- Two of these hold a guard's rail on a lathe headstock; 800 a year.
- Datum: the rail's front edge. The rail lies on top of the bar and is 80 mm deep.
- Rail fixing: M8 nuts sit in its underside, 20 and 60 mm behind the datum. Screws may enter the rail by 12 mm at most.
- Lathe fixing: one M12 bolt, anywhere from 30 to 100 mm in front of the datum, under a washer 37 mm across that must not touch the rail.
- The underside rests on an 8 mm block at the bolt. Ribs up to 6 mm high lie around it, so nothing may stand below the bar.
- Worst load: 75 N m of bending at the bolt.
- Coolant and oil.

The bolt's place varies by 70 mm, so the bar needs a long slot, and the slot sets the weakest section. Flat bar of 63.5 x 12.7 mm in 6061-T6 leaves 50 mm beside the 13.5 mm slot: 75 N m over 1,344 mm³ is 56 MPa.

The slot's end centres lie 22 and 108 mm in front of the rail. At the rear end, a 37 mm washer still clears the rail by 3.5 mm.

The two M8 heads must not reach the ribs. Counterbores 15 mm wide and 8.2 mm deep sink them and leave 4.5 mm of metal under each head; an M8 x 16 screw then enters the rail by 11.5 mm. The bar is sawn to length, and its nose, slot and counterbores are milled in one set-up, with the stock width and thickness kept.

CAD program (FreeCAD, mm):

```python
"""Mounting bar."""

import FreeCAD as App
import Part
from FreeCAD import Vector

CORNER_R = 3
CLEAR = {4: 4.5, 5: 5.5, 6: 6.6, 8: 9, 12: 13.5}  # clearance holes, ISO 273
RAIL_W = 80
GRID = 40
SLOT_Y = (GRID / 2, RAIL_W - GRID / 2)
BAR_W, BAR_T, BAR_FRONT, BAR_SLOT = 63.5, 12.7, -127, (-108, -22)
CBORE_D, CBORE_DEPTH = 15, 8.2  # for M8 cap screws

bar = Part.makeBox(BAR_W, RAIL_W - BAR_FRONT, BAR_T, Vector(-BAR_W / 2, BAR_FRONT, -BAR_T))
front_corners = [
    e for e in bar.Edges
    if abs(e.CenterOfMass.y - BAR_FRONT) < 1e-6 and abs(e.Length - BAR_T) < 1e-6
]
bar = bar.makeFillet(CORNER_R, front_corners)

r = CLEAR[12] / 2
y0, y1 = BAR_SLOT
slot = Part.Wire([
    Part.LineSegment(Vector(r, y0, -BAR_T), Vector(r, y1, -BAR_T)).toShape(),
    Part.Arc(Vector(r, y1, -BAR_T), Vector(0, y1 + r, -BAR_T), Vector(-r, y1, -BAR_T)).toShape(),
    Part.LineSegment(Vector(-r, y1, -BAR_T), Vector(-r, y0, -BAR_T)).toShape(),
    Part.Arc(Vector(-r, y0, -BAR_T), Vector(0, y0 - r, -BAR_T), Vector(r, y0, -BAR_T)).toShape(),
])
bar = bar.cut(Part.Face(slot).extrude(Vector(0, 0, BAR_T)))

for y in SLOT_Y:
    base = Vector(0, y, -BAR_T)
    bar = bar.cut(Part.makeCylinder(CLEAR[8] / 2, BAR_T, base))
    bar = bar.cut(Part.makeCylinder(CBORE_D / 2, CBORE_DEPTH, base))

result = bar
Part.show(result)
```
